In a racing quadcopter, a power board at up to 16.8 V stands 3 mm above a floor of laminate that can get damp. Something must keep its solder tails off that floor. Datum: craft centre, x toward the tail, mm.

- Cover the floor below the motor joints at (±34.9, ±14.3), (±37.7, ±13.5) and (±40.5, ±12.8), 1.6 holes, and the battery joints at (-44.7, 1.25) and (-44.7, -5.25), 3 mm holes. Parts stand under most of the board between them.
- Spacers 4 across bear on the floor at (±23, ±13.5) and (-48.7, -2).
- Side walls stand 19 off the centre line. Their feet, 3.2 x 3.6, are centred on (±23, ±18.1).
- Screwdrivers pass through 4.5 holes at (-44.5, ±12.4).
- It must stay put when the craft is opened.
- 3,000 a year.

With only 3 mm under the board, every tenth counts. Polyester sheet 0.2 mm thick insulates far beyond 16.8 V, takes up little water and resists a sharp solder tail. It is self-adhesive, so it needs no fixings. A steel-rule die cuts it in one stroke.

The film reaches from x = -48.7 to 44 and 17.6 mm to each side, which covers every joint and leaves 1.4 mm to the walls. The spacers must bear on the floor itself, so the film is cut away there. Four notches, 6 mm wide, are open toward the sides because the walls' feet stand beside the spacers. A fifth notch at the front edge clears its spacer by 0.2 mm.

Ahead of x = -42 the half width drops to 9.8 mm. That keeps the film out of the two driver holes. Corners are rounded so that they don't lift.

The model, in OpenSCAD:

```openscad
// Insulating film.

$fn = 96;

TIE_POST = [-48.7, -2];
FILM_T = 0.2;
FILM_NOTCH = 2.2;
FILM_OUTLINE = [
    [TIE_POST[0], 9.8, 1], [-42, 9.8, 1], [-42, 14.8, 1], [-33, 17.6, 2],
    [-26, 17.6, 1], [-26, 10.8, 1], [-20, 10.8, 1], [-20, 17.6, 1],
    [20, 17.6, 1], [20, 10.8, 1], [26, 10.8, 1], [26, 17.6, 1],
    [33, 17.6, 2], [44, 14.2, 2]
];

// A closed outline from its half at y >= 0.
function both(half) = [
    each half,
    for (i = [len(half) - 1 : -1 : 0]) [half[i][0], -half[i][1], half[i][2]]
];

function xy(c) = [c[0], c[1]];
function unit(v) = v / norm(v);

// The tangent arc of radius r at corner p, between its neighbours.
function corner_arc(before, p, after, r) =
    let (
        a = unit(before - p),
        b = unit(after - p),
        half = acos(a * b) / 2,
        centre = p + unit(a + b) * r / sin(half),
        turn = sign(cross(-a, b)),
        start = atan2(-a[1], -a[0]) - 90 * turn,
        sweep = 180 - 2 * half,
        n = ceil($fn * sweep / 360)
    )
    [for (i = [0 : n])
        let (t = start + turn * sweep * i / n)
        centre + r * [cos(t), sin(t)]];

// Lines and tangent arcs through corners [x, y, radius].
function path(corners) =
    let (n = len(corners))
    [for (k = [0 : n - 1])
        each corner_arc(xy(corners[(k + n - 1) % n]), xy(corners[k]),
                        xy(corners[(k + 1) % n]), corners[k][2])];

// Notched round the five spacers.
module film_outline() {
    x = TIE_POST[0];
    y = TIE_POST[1];
    r = FILM_NOTCH;
    polygon(path([
        each both(FILM_OUTLINE),
        [x, y - r, 0.5], [x + r, y - r, 1.6], [x + r, y + r, 1.6], [x, y + r, 0.5]
    ]));
}

module film() {
    linear_extrude(FILM_T) film_outline();
}

film();
```
